- Joins an outrunner's magnet ring to its shaft, and gives the propeller its seat.
- Datum: the motor's mounting face, z = 0.
- Ring: 26 mm bore, 28 mm outside, top at z = 22.4.
- Shaft: 6 mm seat, with an 8 mm collar below it whose top is at z = 22.6.
- Fourteen magnets inside the ring, each 20° wide and 1.5 mm thick, tops at z = 20. They must be evenly spaced.
- Fixed stator inside: 22 mm across; its coils reach up to z = 22. The air gap to the magnets is only 0.47 mm.
- Propeller hub: 16 mm across, sits at z = 27.
- 0.15 N m peak, 7,900 rpm at full speed. The coils need cooling air.
- 40,000 a year.

With a 0.47 mm air gap the ring must run true to the shaft. So the spigot, the recess and the shaft's bore are turned in one chucking, from 6061-T6, which is light and non-magnetic. The top follows in a second chucking.

The bore is 5.97 mm for a 0.03 mm press and 4.4 mm long, and the shaft's collar stops against the ceiling. The spigot is 26.05 mm, pressed until the rim meets the ring.

The recess is 23.4 mm wide, 0.7 mm clear of the stator all round, and its ceiling at z = 22.6 clears the coils by 0.6 mm. The spigot runs 1.5 mm past the magnets' tops. Fourteen milled pockets, each 20.4° wide, turn that edge into fingers that space the magnets without a jig.

Six 4.2 mm vents let air through above the coils. The top slopes up to a 12 mm seat for the propeller.

The part in build123d (millimetres):

```python
"""Bell cap. Its spigot is castellated: each magnet stands on the floor of a pocket, between two fingers."""

import math
from build123d import *

DRAFT = 1  # default angle of slope(), in degrees; this turned part has no draft
BELL_D, RING_ID, RING_Z = 28, 26, (5.2, 22.4)
STACK = 12
STACK_Z = 8
TUBE_TOP = STACK_Z + STACK
POLES = 14
MAGNET_ARC = 20
CAP_FINGER_L, POCKET_PLAY = 1.5, 0.4  # the fingers between the magnets, and the degrees of play that they leave each
CAP_SPIGOT_Z = TUBE_TOP - CAP_FINGER_L
CAP_RECESS_D, CAP_CEILING, CAP_EDGE_Z, CAP_CONE_Z, PROP_SEAT_Z, PROP_SEAT_D = 23.4, 22.6, 24, 25, 27, 12
CAP_VENTS, CAP_VENT_D, CAP_VENT_R, CAP_CHAMFER = 6, 4.2, 9, 0.8
SHAFT_PRESS, SPIGOT_PRESS, LEAD_IN = 0.03, 0.05, 0.3  # plain fits against shoulders, so that the bell runs true
STUD_D = 6


def slope(height, angle=DRAFT):
    return height * math.tan(math.radians(angle))


def rod(diameter, start, end, angle=0):
    """A round rod between two heights; with an angle it narrows from the first to the second."""
    length, plane = abs(end - start), Plane((0, 0, start), (1, 0, 0), (0, 0, end - start))
    return Solid.make_cone(diameter / 2, diameter / 2 - slope(length, angle), length, plane) if angle else Solid.make_cylinder(diameter / 2, length, plane)


def spun(*points):
    """The half section of a round piece, from (radius, height) points."""
    with BuildSketch(Plane.XZ) as section:
        Polygon(*points, align=None)
    return section.sketch


bore, spigot, rim, seat, c = (STUD_D - SHAFT_PRESS) / 2, (RING_ID + SPIGOT_PRESS) / 2, BELL_D / 2, PROP_SEAT_D / 2, LEAD_IN
with BuildPart() as cap:
    revolve(spun((bore, CAP_CEILING + c), (bore + c, CAP_CEILING), (CAP_RECESS_D / 2, CAP_CEILING), (CAP_RECESS_D / 2, CAP_SPIGOT_Z), (spigot - c, CAP_SPIGOT_Z), (spigot, CAP_SPIGOT_Z + c), (spigot, RING_Z[1]),
                 (rim - c, RING_Z[1]), (rim, RING_Z[1] + c), (rim, CAP_EDGE_Z - CAP_CHAMFER), (rim - CAP_CHAMFER, CAP_EDGE_Z), (seat + 0.5, CAP_CONE_Z), (seat, CAP_CONE_Z + 0.5), (seat, PROP_SEAT_Z), (bore, PROP_SEAT_Z)), Axis.Z)
    with PolarLocations(CAP_VENT_R, CAP_VENTS):
        add(rod(CAP_VENT_D, CAP_CEILING, PROP_SEAT_Z), mode=Mode.SUBTRACT)
    with BuildPart(mode=Mode.PRIVATE) as pocket:
        revolve(spun((seat, CAP_SPIGOT_Z), (rim, CAP_SPIGOT_Z), (rim, TUBE_TOP), (seat, TUBE_TOP)), Axis.Z, MAGNET_ARC + POCKET_PLAY)
    with PolarLocations(0, POLES, -POCKET_PLAY / 2):
        add(pocket.part, mode=Mode.SUBTRACT)

result = cap.part
```
